The deck of a rover's body is parted across the middle, so that its front half can be taken off for the battery while the rear half stays. Something must join the two 3 mm edges from below, because a laptop stands across the seam and people lean on it.

Measured from the middle of the seam, x across and y aft:
- Both halves have 4.5 mm holes at y ±11, x ±70 and ±210.
- The rim that carries the deck begins at x ±254.
- The battery comes up from y −45 forward.
- A hand presses with 150 N at mid-seam.
- Nobody can reach underneath once the body is closed.

Yearly need: two.

Since no hand reaches below, the part itself must hold the threads. It is a plain strip of 6061, 500 x 44 x 6 mm, laser-cut, with eight M4 threads right through. An M4 x 8 screw passes 3 mm of deck and holds in 5 of the 6.

The length leaves 4 mm to the rim at each end. The width puts each row of holes 11 mm from the strip's edge, and ends 23 mm short of the battery's way out, so the strip can stay on the rear half.

As a beam on its own, 150 N over 508 mm gives 19 N m at the middle and 72 MPa, against a yield of 276. The deck on both sides helps, and carries the load from the strip's ends to the rim. The corners are rounded to 6 mm.

The model, in CadQuery:

```python
"""Seam strip."""

import cadquery as cq

SEAM_STRIP = (500, 44, 6)  # the deck is parted over it, so that the front half lifts off the battery
SEAM_BOLTS = [(x, y) for y in (-11, 11) for x in (-210, -70, 70, 210)]
SEAM_THREAD = 4  # tapped through

strip = (
    cq.Workplane("XY")
    .box(*SEAM_STRIP, centered=(True, True, False))
    .edges("|Z")
    .fillet(6)
    .faces(">Z")
    .workplane(origin=(0, 0, SEAM_STRIP[2]))
    .pushPoints(SEAM_BOLTS)
    .hole(SEAM_THREAD)
)

result = strip
```
